A small mapping aircraft has a screwed hatch in its upper skin. This part frames the front of the opening, from y = 140 to 377.95 mm behind the nose.

- Hatch edge: x = ±116, front edge y = 140, corner radius 100. The skin's opening is 0.5 mm larger all round.
- Hatch and skin share one inner surface. At x = 0, 50, 100 and 150 its leading edge is at y = 1, 22, 92 and 212, its trailing edge at 949. Heights at 10, 40 and 75% of the chord: 60/93/80, 56/91/77, 50/87/69, 42/75/53.
- Sealing tape, 5 wide and 2 thick, lies 3 to 8 mm inside the hatch edge and wants 30% squeeze.
- M3 x 6 hatch screws at (0, 152.5) and (±103.5, 250), each pulled by up to 10 N of air load.
- Upright plates at x = ±106 to ±109 stop 2.5 mm below the skin, and 10 mm below it round the screws. This part is bonded to their tops. Cross plates at y = 160 and 375 also leave 2.5 mm where they pass the hatch edge.
- Outdoors; 40 a year.

The part follows a doubly curved skin and carries screw bosses, so at 40 a year I sinter it from PA12 without a mould.

A flange 7 mm wide and 1 mm thick is bonded under the skin. From it a step goes down to a shelf, also 1 mm thick, that reaches 10 mm inside the hatch edge. The shelf's face lies 1.4 mm below the skin's inner surface, so the 2 mm tape is squeezed by 30%. Its underside is 2.4 mm down and is bonded to the tops of the upright plates.

Three bosses, 8.4 mm across and 7 mm deep, take heat-set M3 inserts in blind 4 mm holes. Their centres are 12.5 mm in from the hatch edge, so each boss begins 8.3 mm in and the tape passes outside it unbroken. The boss tops meet the hatch itself, so the screws clamp on something solid and can't crush the tape. A short rib under the shelf ties each boss to it.

CAD program (CadQuery, mm):

```python
"""Front ledge."""

import math
from functools import cache
import cadquery as cq

SIDES = (-1, 1)
UPPER = 1
GLUE = 0.1  # bond line
JOINT_X, TIP_X = 280, 1060
ROOT_FRONT, TIP_FRONT = 479, 770
POD_BACK, TIP_BACK = 949, 976
CHORD_STATIONS = (0.1, 0.4, 0.75)
POD_ROWS = [
    (0, 1, POD_BACK, 60, 93, 80, 20, 29, 22),
    (50, 22, POD_BACK, 56, 91, 77, 20, 29, 21.5),
    (100, 92, POD_BACK, 50, 87, 69, 19.5, 29, 20),
    (150, 212, POD_BACK, 42, 75, 53, 19, 28, 17),
    (190, 335, POD_BACK, 32, 54, 32, 17.5, 25, 14.5),
    (220, 420, POD_BACK, 24.5, 35, 18.5, 16, 22, 12.5),
    (250, 463, POD_BACK, 21, 26.5, 13, 15.5, 20, 11.5),
    (JOINT_X, ROOT_FRONT, POD_BACK, 20, 25, 12, 15, 19, 11),
]
KINK_X = 570
KINK = (KINK_X - JOINT_X) / (TIP_X - JOINT_X)
PANEL_ROWS = [
    POD_ROWS[-1],
    (KINK_X, ROOT_FRONT + KINK * (TIP_FRONT - ROOT_FRONT), POD_BACK + KINK * (TIP_BACK - POD_BACK), 14.5, 18, 8.5, 11, 13.5, 8),
    (TIP_X, TIP_FRONT, TIP_BACK, 9.5, 12, 5.5, 7, 9, 5),
]
REFLEX = 6.4
SEAM = 0.5
HATCH_HALF = 116
FRONT_HATCH = (140, 626, 100, 20)  # front, back, front and back corner radius
LEDGE_LAP, LEDGE_SHELF, LEDGE_DROP, LEDGE_WALL, LEDGE_SPLIT = 7, 10, 1.4, 1, 378  # under the skin, under the hatch, down to the shelf
LEDGE_DEEP = LEDGE_DROP + LEDGE_WALL
BOSS_IN = 12.5
BOSS_D = 8.4
BOSS_H = 7
SIDE_BOSS_Y = (250, 430, 602, 722, 850)
BOSSES = [(0, FRONT_HATCH[0] + BOSS_IN, (0, 1)), *[(s * (HATCH_HALF - BOSS_IN), y, (-s, 0)) for y in SIDE_BOSS_Y for s in SIDES]]  # x, y and the way in from the seam
HINGE_Y = 878
HINGE_SWEEP = 6


def sin(degrees):
    return math.sin(math.radians(degrees))


def cos(degrees):
    return math.cos(math.radians(degrees))


def tan(degrees):
    return math.tan(math.radians(degrees))


def spaced(a, b, steps):
    return [a + (b - a) * k / steps for k in range(steps + 1)]


def fair(rows, first=None, last=None):
    """A batten through the rows, as a function of their first column; first and last are its end slopes."""
    n, columns = len(rows), range(1, len(rows[0]))
    step = [b[0] - a[0] for a, b in zip(rows, rows[1:])]
    rate = [[(b[c] - a[c]) / h for c in columns] for a, b, h in zip(rows, rows[1:], step)]
    slope = [first or rate[0], *rate[1:], last or rate[-1]]
    for _ in range(40):
        slope[0] = first or [(3 * r - m) / 2 for r, m in zip(rate[0], slope[1])]
        slope[-1] = last or [(3 * r - m) / 2 for r, m in zip(rate[-1], slope[-2])]
        for i in range(1, n - 1):
            g, h = step[i - 1], step[i]
            slope[i] = [(h * (3 * p - a) + g * (3 * q - b)) / (2 * (g + h)) for p, q, a, b in zip(rate[i - 1], rate[i], slope[i - 1], slope[i + 1])]

    def batten(x):
        k = max(i for i in range(n - 1) if rows[i][0] <= x or i == 0)
        h = step[k]
        t = (x - rows[k][0]) / h
        return [(1 + 2 * t) * (1 - t) ** 2 * a + t * (1 - t) ** 2 * h * p + t * t * (3 - 2 * t) * b + t * t * (t - 1) * h * q
                for a, b, p, q in zip(rows[k][1:], rows[k + 1][1:], slope[k], slope[k + 1])]

    batten.slope = slope
    return batten


panel_lines = fair(PANEL_ROWS)
pod_lines = fair(POD_ROWS, [0] * 8, [panel_lines.slope[0][0], 0, *panel_lines.slope[0][2:]])


@cache
def station(x):
    return (pod_lines if abs(x) <= JOINT_X else panel_lines)(abs(x))


def hinge_y(x):
    return HINGE_Y + (x - KINK_X) * tan(HINGE_SWEEP)


def inside(x, t, side):
    """A point on the inside of a skin; t is the root of the chord fraction."""
    front, back, *ordinates = station(x)
    s = t * t
    fullness = sum(h / (math.sqrt(a) * (1 - a)) * math.prod((s - b) / (a - b) for b in CHORD_STATIONS if b != a)
                   for a, h in zip(CHORD_STATIONS, ordinates[:3] if side == UPPER else ordinates[3:]))
    y, hinge = front + s * (back - front), hinge_y(max(abs(x), JOINT_X))
    return cq.Vector(x, y, side * (GLUE / 2 + t * (1 - s) * fullness) + REFLEX * max((y - hinge) / (back - hinge), 0) ** 3)


@cache
def normal(x, t, side):
    along = inside(x + 0.5, t, side) - inside(x - 0.5, t, side)
    return along.cross(inside(x, t + 0.001, side) - inside(x, t - 0.001, side)).normalized() * side


def chord_t(x, y):
    front, back = station(x)[:2]
    return math.sqrt(min(max((y - front) / (back - front), 0), 1))


def skin_z(x, y, side, out=0.0):
    t = chord_t(x, y)
    return inside(x, t, side).z + (out / normal(x, t, side).z if out else 0)


def seat(x, y, reach, out, toward=(1, 0, 0), side=UPPER):
    """The plane on which a flat face of that radius lies against a skin, outside it (out > 0) or inside."""
    t = chord_t(x, y)
    origin, z_dir = inside(x, t, side), normal(x, t, side)
    x_dir = cq.Vector(toward) - z_dir * z_dir.dot(cq.Vector(toward))
    plane = cq.Plane(origin, x_dir, z_dir)
    ring = [plane.toWorldCoords((r * cos(a), r * sin(a), 0)) for r in (reach / 2, reach) for a in range(0, 360, 30)]
    rise = [(skin_z(p.x, p.y, side) - p.z) * z_dir.z for p in ring]
    return cq.Plane(origin + z_dir * (out + (max(rise) if out > 0 else min(rise))), x_dir, z_dir)


def boss_plane(boss):
    """The face on which a hatch is screwed down; X points in from the seam."""
    x, y, (u, v) = boss
    return seat(x, y, BOSS_D / 2, -0.02, (u, v, 0))


def along_seam(hatch, y1, section):
    """Sweeps a section round a hatch's edge from its front to y1; its corners are (out from the edge, up from the skin's inside)."""
    front, _, r, _ = hatch

    def straight(a, b, out):
        return [(cq.Vector(a) + (cq.Vector(b) - cq.Vector(a)) * t, cq.Vector(out)) for t in spaced(0, 1, 6)]

    def corner(s):
        outs = [cq.Vector(s * cos(a), sin(a), 0) for a in spaced(-90, 0, 6)]
        return [(cq.Vector(s * (HATCH_HALF - r), front + r, 0) + out * r, out) for out in outs]

    def outline(p, out):
        corners = [(p + out * d, up) for d, up in section]
        return cq.Wire.makePolygon([cq.Vector(q.x, q.y, skin_z(q.x, q.y, UPPER, up)) for q, up in corners], close=True)

    runs = [straight((s * HATCH_HALF, front + r, 0), (s * HATCH_HALF, y1, 0), (s, 0, 0)) for s in SIDES]
    runs += [straight((r - HATCH_HALF, front, 0), (HATCH_HALF - r, front, 0), (0, -1, 0)), *(corner(s) for s in SIDES)]
    return [cq.Solid.makeLoft([outline(p, out) for p, out in run]) for run in runs]


y0 = FRONT_HATCH[0]
y1 = LEDGE_SPLIT - GLUE / 2

step, lap, under = SEAM + LEDGE_WALL, SEAM + LEDGE_LAP, -GLUE - LEDGE_WALL
section = [(SEAM, -GLUE), (lap, -GLUE), (lap, under), (step, under), (step, -LEDGE_DEEP), (-LEDGE_SHELF, -LEDGE_DEEP), (-LEDGE_SHELF, -LEDGE_DROP), (SEAM, -LEDGE_DROP)]
first, *others = along_seam(FRONT_HATCH, y1, section)
part = cq.Workplane(obj=first.fuse(*others).clean())

for plane in [boss_plane(boss) for boss in BOSSES if y0 < boss[1] < y1]:
    post = cq.Workplane(plane).circle(BOSS_D / 2).extrude(-BOSS_H)
    web = (
        cq.Workplane(plane)
        .workplane(offset=0.3 - LEDGE_DEEP)
        .center(-BOSS_IN / 2, 0)
        .rect(BOSS_IN, BOSS_D - 2)
        .extrude(-3)
    )
    bore = cq.Workplane(plane).circle(2).extrude(1 - BOSS_H)  # M3 heat-set insert
    part = part.union(post).union(web).cut(bore)

result = part
```
